Each arm of a six-wheel trailer dolly is a box with two upright sides. This part is the outer side; 600 are needed a year, for left and right arms. Positions are (y from the arm's front, z from the ground) in mm.

- Axles, 30 mm, each with a 38 mm spacer ring that turns inside this part: (156, 160.4), (560, 152.4), (1016, 152.4). Each has a bearing here on two M14 press-in studs 117 apart, on a 45° line rising forward. The studs' ribbed necks need 14.5 mm holes. Worst radial load: 10 kN.
- The inner side's bearings have the same studs on lines rising rearward. A 30 mm socket must reach their nuts through this part.
- A drive unit, 136 across, enters from outside at (788, 230.6). It is set from 3 lower to 22 higher, by slots in its own plate, on four more such studs at (702 and 874, 250) and (752 and 824, 142).
- An idler bolt with a 16 mm square neck at (261, 183.2) is set from 3 higher to 22 lower, without turning.
- Ties 36 wide rest on top: at y 56, 330 and 1100 on z 250; at 645 and 930 on z 275.
- Room: y 1.5 to 1141.5, inside the arm's cover, and z 78, where a floor plate is welded on beneath, to 328. A chain guard lies on the ties, and its underside humps from z 280 to 323 over the drive unit.

Every interface lies in one plane, so this is a flat laser-cut blank of 5 mm S355, with the stud holes drilled to size. At 10 kN, two M14 studs press on their 14.5 mm holes with 10,000 / (2 × 14.5 × 5) = 69 MPa. All features sit on the same centres for either arm, so one shape serves both.

The plate is 1,140 long and mostly 172 high. Ledges at z 275 carry the two raised ties. Horns beside the notch rise to z 296, and leave metal above the upper drive studs, whose holes reach z 257.

The drive unit sits in an open notch 140 wide, 2 mm clear each side. Its round bottom is centred 3 below the unit's normal axis for the lowest setting, and leaves about 80 mm of plate beneath.

Axle holes are 46 mm. Six 32 mm holes admit the socket to the inner nuts. The idler's slot is 17 × 43: its sides stop the square neck from turning, and its length leaves 1 mm beyond either end of travel.

CAD program (CadQuery, mm):

```python
"""Outer plate, drawn flat: x runs from the arm's front (the brief's y), y up from the ground (the brief's z), and z through the thickness."""

import math
import cadquery as cq

SIDES = (-1, 1)  # left, right
SHEET = 1.5
ARM_LENGTH = 1143
PLATE = 5
FRAME_Z = 78  # the underside of tubes and side plates
FRAME_FROM, FRAME_TO = SHEET, ARM_LENGTH - SHEET
PLATE_TOP, HORN_TOP, HUMP_TOP, HUMP_HALF, PLATE_CLIP = 250, 296, 318, 55, 22  # the guard's hump spans the plates' horns
LEDGE_TOP, LEDGE_HALF = 275, 166  # a ledge beside each horn lifts its tie and the guard over the drive chain at full take-up
PLATE_AXLE_HOLE, SOCKET_ROOM = 46, 32  # the second lets a socket through the outer plate to the inner bearings' nuts
TYRE_R = 152.4
STAGGER = 8
FRONT, MIDDLE, REAR = (156, TYRE_R + STAGGER), (560, TYRE_R), (1016, TYRE_R)
AXLES = (FRONT, MIDDLE, REAR)
UNIT_BOLTS = 117
UNIT_TILT = (45, 135)
MOTOR = ((MIDDLE[0] + REAR[0]) / 2, 230.6)  # with new chains of 50 links to either axle
IDLER = (261, 183.2)  # on top of a new front chain of 76 links
SLACKEN, TAKE_UP = 3, 22  # the drive unit is jacked up and the idler down, each through 2 % of chain wear
IDLER_BOLT = 16
DRIVE_STUDS = ((86, 250), (36, 142))  # to each side of the motor, and z
MOUNT_D = 136
NOTCH_W = (MOUNT_D + 1, MOUNT_D + 4)  # the inner plate guides the mount; the outer one only clears it
STUD_HOLE = 14.5


def polar(r, angle, centre=(0, 0)):
    return centre[0] + r * math.cos(math.radians(angle)), centre[1] + r * math.sin(math.radians(angle))


def unit_bolts(axle, tilt):
    return [polar(UNIT_BOLTS / 2, tilt + turn, axle) for turn in (0, 180)]


INNER_STUDS, OUTER_STUDS = ([bolt for axle in AXLES for bolt in unit_bolts(axle, tilt)] for tilt in UNIT_TILT)
SLIDE_STUDS = [(MOTOR[0] + s * y, z) for y, z in DRIVE_STUDS for s in SIDES]
TRAVEL, TRAVEL_MID = SLACKEN + TAKE_UP, (SLACKEN - TAKE_UP) / 2  # of a bolt in its slot, downward


def side_plate_outline(notch):
    """The drive unit slides up and down in the notch between the two horns."""
    flank = [(LEDGE_HALF + LEDGE_TOP - PLATE_TOP, PLATE_TOP), (LEDGE_HALF, LEDGE_TOP),
             *[(HUMP_HALF + HUMP_TOP - z, z) for z in (LEDGE_TOP, HORN_TOP)]]  # from the motor's axis, and z
    points = [(FRAME_FROM, FRAME_Z), (FRAME_TO, FRAME_Z), (FRAME_TO, PLATE_TOP - PLATE_CLIP), (FRAME_TO - PLATE_CLIP, PLATE_TOP),
              *[(MOTOR[0] + y, z) for y, z in flank], *[(MOTOR[0] - y, z) for y, z in flank[::-1]],
              (FRAME_FROM + PLATE_CLIP, PLATE_TOP), (FRAME_FROM, PLATE_TOP - PLATE_CLIP)]
    return (
        cq.Sketch()
        .polygon([*points, points[0]])
        .push([(MOTOR[0], HUMP_TOP)])
        .slot(2 * (HUMP_TOP - MOTOR[1] + SLACKEN), notch, angle=90, mode="s")
        .reset()
        .push(AXLES)
        .circle(PLATE_AXLE_HOLE / 2, mode="s")
        .reset()
    )


# keeps the carriage bolt from turning
idler_slot = (
    cq.Workplane("XY")
    .center(IDLER[0], IDLER[1] + TRAVEL_MID)
    .rect(IDLER_BOLT + 1, TRAVEL + IDLER_BOLT + 2)
    .extrude(PLATE)
    .edges("|Z")
    .fillet(1)
)

plate = (
    cq.Workplane("XY")
    .placeSketch(side_plate_outline(NOTCH_W[1]))
    .extrude(PLATE)
    .faces(">Z")
    .workplane(origin=(0, 0, 0))
    .pushPoints([*OUTER_STUDS, *SLIDE_STUDS])
    .hole(STUD_HOLE)
    .pushPoints(INNER_STUDS)
    .hole(SOCKET_ROOM)
    .cut(idler_slot)
)

result = plate
```
